- Carries the first mirrors of two laser beams. Each beam arrives along x and leaves toward the front.
- Datum: machine middle (x), front face (y), floor (z).
- Mirrors: (-1050, 1618) and (-1115, 1722). Each stands on an upright post, 52 x 8 at its foot, set at 45°, with its foot at z = 932.
- Each post has two M4 threads in its foot: (-1056.0, 1601.4) and (-1033.4, 1624.0); (-1121.0, 1705.4) and (-1098.4, 1728.0).
- Below: a shelf at z = 920, with a height shim between, nominally 4 thick. M5 threads at (-1105, 1600) and (-1059, 1740).
- The outgoing beams must be movable sideways by 4 mm either way.
- Static load, under 3 kg. 300 a year.

Moving a 45° mirror along the incoming beam shifts the outgoing beam sideways by the same amount. So the base slides along x: its two M5 holes are slots, 5.5 wide with 8 mm of travel. Both mirrors move together, and the second beam has to be centred elsewhere.

From shelf to post foot there are 12 mm, of which the shim takes 4. The plate is therefore 8 mm thick. I mill it from 6061, 124 x 168 mm with 8 mm corners, which holds both posts and both slots.

The posts are screwed from below. Counterbores 8 mm wide and 4.5 deep sink the 4 mm M4 heads clear of the shim and leave 3.5 mm of metal under each post. An M4 x 12 screw then reaches 8.5 mm into the post. The plate is tumbled, so that no burr catches on its shim, and stays bare.

The model, in FreeCAD:

```python
"""Rear mirror base. x and y are the machine's; z = 0 is the plate's underside, which lies on the shim, 924 above the floor."""

import FreeCAD as App
import Part
from FreeCAD import Vector

UP = Vector(0, 0, 1)
SIDES = (1, -1)  # right, left
CLEAR = {3: 3.4, 4: 4.5, 5: 5.5, 6: 6.6, 8: 9, 16: 18}
HEAD_ROOM = {4: 8, 5: 10}  # counterbores for cap screws
SLOT_TRAVEL = 8  # of the optics' mounts
HEAVY = 4
MIRROR_X, TUBE_Y = (-1050, -1115), (1618, 1722)
CELL_LIP = 1.5
CELL_GAP = 2
CELL_SEAT = CELL_LIP + CELL_GAP
POST_T = 8
POST_SCREW = 16
MIRROR_BASE_T, BASE_SEAT = 12, 3.5  # the rear base is thinner by its shim; what a counterbore leaves under a post
BASE_SCREWS, REAR_BASE = [(-1105, 1600), (-1059, 1740)], (-1080, 1670, 124, 168)  # base: middle and size


def slot(x, y, d, high, travel):
    """A screw hole in a plate on z = 0, drawn out along x."""
    r, h = d / 2, travel / 2
    a, b = Vector(x - h, y - r, 0), Vector(x + h, y - r, 0)
    c, e = Vector(x + h, y + r, 0), Vector(x - h, y + r, 0)
    outline = Part.Wire([
        Part.LineSegment(a, b).toShape(),
        Part.Arc(b, Vector(x + h + r, y, 0), c).toShape(),
        Part.LineSegment(c, e).toShape(),
        Part.Arc(e, Vector(x - h - r, y, 0), a).toShape(),
    ])
    return Part.Face(outline).extrude(Vector(0, 0, high))


def mirror_place(k):
    """Beam k turns from -x to -y on this base."""
    turn = App.Rotation(Vector(-1, -1, 0), UP, Vector(-1, 1, 0), "ZXY")
    return App.Placement(Vector(MIRROR_X[k], TUBE_Y[k], 0), turn)


def post_screws():
    return [mirror_place(k).multVec(Vector(s * POST_SCREW, 0, -CELL_SEAT - POST_T / 2)) for k in (0, 1) for s in SIDES]


def rear_base(thick):
    x, y, width, depth = REAR_BASE
    plate = Part.makeBox(width, depth, thick, Vector(x - width / 2, y - depth / 2, 0))
    corners = [e for e in plate.Edges if e.BoundBox.ZLength > thick / 2]
    return plate.makeFillet(8, corners)


thick = MIRROR_BASE_T - HEAVY

base = rear_base(thick)
for p in post_screws():
    base = base.cut(Part.makeCylinder(CLEAR[4] / 2, thick, p))
for x, y in BASE_SCREWS:
    base = base.cut(slot(x, y, CLEAR[5], thick, SLOT_TRAVEL))
for p in post_screws():
    base = base.cut(Part.makeCylinder(HEAD_ROOM[4] / 2, thick - BASE_SEAT, p))

result = base
Part.show(result)
```
